- One a year.
- A robot throws foam balls round a curved hood made of two metal strips. This cross-piece holds the strips' free ends between the tower's two front rails.
- Datum: the robot's middle plane. The rails' inner faces are at ±185 mm.
- Each strip is 16 mm wide and 5 mm thick, with one M5 bolt at ±14 mm.
- Angle brackets join the piece to two clear side cheeks, with M5 bolts at ±115 mm, and to the rails, with M5 bolts at ±167 mm. All bolts run in the direction in which the balls push.
- Bolts are drawn up to 5 N m, about 5 kN each, and must stay tight under vibration.
- Load: a 0.18 kg ball at 12 m/s on a 170 mm path pushes outward with 150 N. Allow the same again for its squeeze, so 300 N shared by the strips.
- It sits at the very top of the robot, where mass hurts most.

A beam across 370 mm with 300 N near its middle does not need much metal, and mass up here should be small. I saw it from 25 mm square 6061-T6 tube with a 1.5 mm wall, about 0.14 kg.

Each strip brings 150 N at 14 mm from the middle, so the moment there is 150 x 171 = 25.7 N m. With the bolt holes taken out of both loaded walls, the section modulus is about 789 mm³ at the wall with the larger holes. The stress there is 33 MPa.

The bolts are the harder problem, since 5 kN would dish a 1.5 mm wall. At all six places one wall has an 8.2 mm hole and the opposite wall 5.5 mm. A loose 8 mm sleeve goes in through the large hole, stands on the far wall and takes the clamping force.

The holes lie in one row on the centre line, so one jig drills them all.

The part in build123d (millimetres):

```python
"""Hood bar."""

import math
from build123d import *

TUBE = 25
THIN_WALL = 1.5
HALF = TUBE / 2
M5_HOLE = 5.5
ANGLE_HOLE = 18
CRUSH_D = 8  # a sleeve in each bolted tube lets its M5 bolt be drawn up to 5 N m
SPIGOT_PLAY = 0.2
CRUSH_HOLE = CRUSH_D + SPIGOT_PLAY
BASE_Z = 42.5
FOOT, SLOPE = (-372, 303), 59
RAIL_Y, DEPTH, TOWER_T, BOLT_PITCH = 197.5, 260, 5, 25
IN_Y = RAIL_Y - HALF
TIE_S, GUIDE_S, CROSS_S = (-17.5, 520, 1062.5), (32.5, 392.5), (750, 900)
FOOT_PLATE_S, HEAD_PLATE_S = -67.5, 1012.5
HOOD_S = 1093
HOOD_R = 259
HOOD_T = 5
HOOD_Y = 14
HOOD_WRAP = 84
HOOD_CENTRE = (HOOD_S, DEPTH - HALF - HOOD_T - HOOD_R)
CHEEK_Y = 93
CHEEK_T = 4
STRUT_LEAN = 0.7
EYE_DROP = 22
STRUT_FOOT_BOLT = 28
LUG_BOLT_Y = 20


def sin(angle):
    return math.sin(math.radians(angle))


def cos(angle):
    return math.cos(math.radians(angle))


def point(frame, a=0, b=0, c=0):
    return (frame * Pos(a, b, c)).position


def local(frame, spot):
    """The first two coordinates of a point of the product in a frame."""
    return tuple((frame.inverse() * Pos(spot)).position)[:2]


def both(spots):
    """Spots and their mirror images in x."""
    return [(k * x, y) for x, y in spots for k in (1, -1)]


def pair(middle):
    return middle - BOLT_PITCH / 2, middle + BOLT_PITCH / 2


Y = Vector(0, 1, 0)
Z = Vector(0, 0, 1)
TOWER = Plane((FOOT[0], 0, FOOT[1]), x_dir=(cos(SLOPE), 0, sin(SLOPE)), z_dir=(0, 1, 0)).location
HOOD_END = TOWER * Pos(*HOOD_CENTRE) * Rot(0, 0, 90 - HOOD_WRAP) * Pos(HOOD_R + HOOD_T, -HALF)
STRUT_ROD_S = pair(TIE_S[2])[1]
STRUT_FRAME = Pos(point(TOWER, STRUT_ROD_S, DEPTH)) * Rot(0, STRUT_LEAN, 0)
STRUT_H = (STRUT_FRAME.position.Z - BASE_Z - HALF - TOWER_T) / cos(STRUT_LEAN) - EYE_DROP
STRUT_FOOT_X = point(STRUT_FRAME, 0, 0, -EYE_DROP - STRUT_H).X


def post(x, y, z, d, high, mode=Mode.ADD, along=(0, 0, 1)):
    """A round boss or pocket that starts at a point, in the part that is open."""
    with Locations(Plane((x, y, z), z_dir=along)):
        Cylinder(d / 2, high, align=(Align.CENTER, Align.CENTER, Align.MIN), mode=mode)


def drill(spots, d):
    """Holes along z through the part that is open."""
    with Locations(*spots):
        Hole(d / 2)


HOOD_BOLT = local(TOWER, point(HOOD_END, -ANGLE_HOLE))
CHEEK_BOLT_Y, HOOD_BAR_BOLT_Y = CHEEK_Y + CHEEK_T + ANGLE_HOLE, IN_Y - ANGLE_HOLE
SLEEVED = {
    "Base tube": ([], [STRUT_FOOT_X + k * STRUT_FOOT_BOLT for k in (1, -1)]),
    "Front rail": ([(s, 0) for middle in (FOOT_PLATE_S, HEAD_PLATE_S, *TIE_S, *GUIDE_S) for s in pair(middle)] + [HOOD_BOLT], [s for middle in CROSS_S for s in pair(middle)]),
    "Rear rail": ([(s, 0) for middle in TIE_S for s in pair(middle)], []),
    "Hood brace": ([], [HOOD_Y, -HOOD_Y]),
    "Hood bar": (both([(HOOD_Y, 0), (CHEEK_BOLT_Y, 0), (HOOD_BAR_BOLT_Y, 0)]), []),
    "Lower bar": (both([(LUG_BOLT_Y, 0)]), []),
}
start = -IN_Y
end = IN_Y
across = ()
upright_holes = ()
pilots = ()
spigots = ()
sleeved = SLEEVED["Hood bar"]
wall = THIN_WALL

with BuildPart() as piece:
    with BuildSketch(Plane.YZ.offset(start)):
        Rectangle(TUBE, TUBE)
        Rectangle(TUBE - 2 * wall, TUBE - 2 * wall, mode=Mode.SUBTRACT)
    extrude(amount=end - start)
    for x, y, d in across:
        drill([(x, y)], d)
    for spots, depth in ((upright_holes, TUBE), (pilots, wall)):
        for x, d in spots:
            post(x, -HALF, 0, d, depth, Mode.SUBTRACT, (0, 1, 0))
    for x, bolt, d in spigots:
        drill([(x, 0)], bolt)
        post(x, 0, 0, d, HALF, Mode.SUBTRACT)
    for spot, along in [((x, y, 0), Z) for x, y in sleeved[0]] + [((x, 0, 0), Y) for x in sleeved[1]]:
        post(*spot, CRUSH_HOLE, HALF, Mode.SUBTRACT, along)
        post(*spot, M5_HOLE, HALF, Mode.SUBTRACT, -along)

result = piece.part
```
